- Air inlet in the side of a drone's body. It lets cooling air in and keeps most rain out.
- One part fits both sides, turned half round.
- Datum: axis of a round spacer, 6 mm across, that stands between two decks 30 mm apart; x points out of the body, y along it.
- Neighbours along the body: metal faces at y = -14.25 and 14.25.
- The outside should lie flush with the neighbouring bracket at x = 9.
- A fan rated 4 m³/h draws through two such inlets.
- No load but handling and vibration.
- Outdoors, -20 to 50 °C, light showers.
- 400 a year.

Nothing pulls on this piece, so it needs no screws of its own. A ring with a 6.3 mm bore slips over the spacer, and the decks trap it with 0.2 mm to spare. A 2 mm rib joins the ring to the outer wall, which is 28 mm long and fills the opening with 0.25 mm at each end.

The wall is 3.5 mm thick and has ten louvres, in two columns of five. They fall outward at 45 degrees, so drops run back out. Each passage is 9 mm wide and 1.7 mm across, 153 mm² in all. At the fan's rated flow, air enters two vents at 0.00111 / 0.000306 = 3.6 m/s. How much spray that carries in remains to be tested.

I print it in ASA, standing on its lower edge. The 45 degree slopes then carry themselves without support. The shape is symmetrical end to end, so turning it half round makes the other side's vent.

CAD program (CadQuery, mm):

```python
"""Side vent. Air inlet between leg bracket and rear block; it slips over a standoff, which is its origin."""

import cadquery as cq

BAY_H = 30
COVER_WALL = 2
COVER_GAP = 0.2
POST_D = 6  # standoffs
ROOT_Y = 80
BLOCK_TOP = 11.5
BLOCK_END = 34.5
CATCH_Y = 5.5
BRACKET_BACK = CATCH_Y + BLOCK_TOP
BRACKET_OUT = 53
END_Y = -ROOT_Y + BLOCK_END
VENT_FROM, VENT_TO, LOUVRES = BRACKET_BACK + 0.25, -END_Y - 0.25, 5
POSTS = [(s * x, y) for x, y in ((14.5, -96.5), (44, (VENT_FROM + VENT_TO) / 2)) for s in (1, -1)]  # standoffs of the bay
VENT_T, LOUVRE_W, LOUVRE_H, LOUVRE_LIP, LOUVRE_PITCH = 3.5, 9, 2.4, 0.8, 4.8  # the louvres fall outward at 45 degrees and shed rain

x, length, height = BRACKET_OUT - POSTS[2][0], VENT_TO - VENT_FROM, BAY_H - COVER_GAP
vent = (
    cq.Workplane("XY")
    .center(x - VENT_T / 2, 0)
    .rect(VENT_T, length)
    .extrude(height)
    .union(cq.Workplane("XY").box(x, COVER_WALL, height, centered=(False, True, False)))
    .union(cq.Workplane("XY").circle(POST_D / 2 + 1.8).extrude(height))
    .cut(cq.Workplane("XY").circle(POST_D / 2 + 0.15).extrude(height))
)

louvre = (
    cq.Workplane("XZ")
    .polyline([(0, 0), (0, LOUVRE_H + LOUVRE_LIP), (-LOUVRE_LIP, LOUVRE_H + LOUVRE_LIP), (-VENT_T, LOUVRE_H + VENT_T),
               (-VENT_T, VENT_T - LOUVRE_LIP), (LOUVRE_LIP - VENT_T, VENT_T - LOUVRE_LIP)])
    .close()
    .extrude(LOUVRE_W / 2, both=True)
)
for side in (1, -1):
    for i in range(LOUVRES):
        z = (height - VENT_T - LOUVRE_H) / 2 + (i - (LOUVRES - 1) / 2) * LOUVRE_PITCH
        vent = vent.cut(louvre.translate((x, side * (length / 4 - 0.25), z)))

result = vent
```
